- Seal the joint between a robot wrist's gear room and its flat aluminium cover against grease inside and splashes outside.
- Datum: the wrist's bending axis, which crosses the joint at (0, 0).
- Cover: x from -67 to 146, y ±59; corners rounded by 42 at the low x end and by 16 at the other.
- Gear room's opening: x from -45 to 134, y ±42, corners 12.
- Six M5 screws at x = -22, 52 and 126, y = ±51.
- Two 8 mm dowels at x = 15, y = ±51; they locate the cover and must not be hindered.
- The cover also carries a shaft bearing, so the closed joint should be 0.8 thick.
- Both faces are milled. The cover comes off for service.
- 1,200 needed each year.

The joint has holes close to the room's edge, and a cord in a groove would have to wind round them. A flat gasket covers the whole face and needs no groove in either part.

NBR stands up to grease. A 1 mm sheet pressed to 0.8 is squeezed by 20%, and the cover's bearing lands where it should. At this number the sheet is laser-cut, with no die to pay for.

The outline follows the cover and the opening follows the room, so no rubber hangs into the gears. Screw holes are 5.5. Dowel holes are 9, and the rubber cannot push against the pins that locate the cover.

The narrow places are at the dowels. There, 51 - 42 - 4.5 = 4.5 mm of rubber is left toward the grease, and 3.5 mm outside. An unbroken band therefore runs round the room, inside every hole.

CAD program (CadQuery, mm):

```python
"""Side gasket."""

import cadquery as cq


def box_corners(u0, u1, v0, v1, *radius):
    return [(u0, v0, *radius), (u1, v0, *radius), (u1, v1, *radius), (u0, v1, *radius)]


CLEARANCE = {3: 3.4, 4: 4.5, 5: 5.5, 6: 6.6, 8: 9, 10: 11, 12: 13.5, 16: 17.5, 20: 22}  # ISO 273
DOWEL_D = 8
GASKET = 1
FORK_ROOM = box_corners(-45, 134, -42, 42, 12)
SIDE_COVER = [(-67, -59, 42), (146, -59, 16), (146, 59, 16), (-67, 59, 42)]
SIDE_COVER_SCREWS = [(x, z) for x in (-22, 52, 126) for z in (-51, 51)]
SIDE_COVER_DOWELS = [(15, -51), (15, 51)]


def slab(corners, height):
    """Extrudes an outline through corners, rounded by their radii."""
    block = cq.Workplane("XY").polyline([corner[:2] for corner in corners]).close().extrude(height)
    for u, v, radius in corners:
        corner_edge = cq.selectors.NearestToPointSelector((u, v, height / 2))
        block = block.edges("|Z").edges(corner_edge).fillet(radius)
    return block


rim = SIDE_COVER
room = FORK_ROOM
screws = SIDE_COVER_SCREWS
d = 5
dowels = SIDE_COVER_DOWELS

screw_holes = cq.Workplane("XY").pushPoints(screws).circle(CLEARANCE[d] / 2).extrude(GASKET)
dowel_holes = cq.Workplane("XY").pushPoints(dowels).circle(CLEARANCE[DOWEL_D] / 2).extrude(GASKET)

gasket = slab(rim, GASKET).cut(screw_holes).cut(dowel_holes).cut(slab(room, GASKET))

result = gasket
```
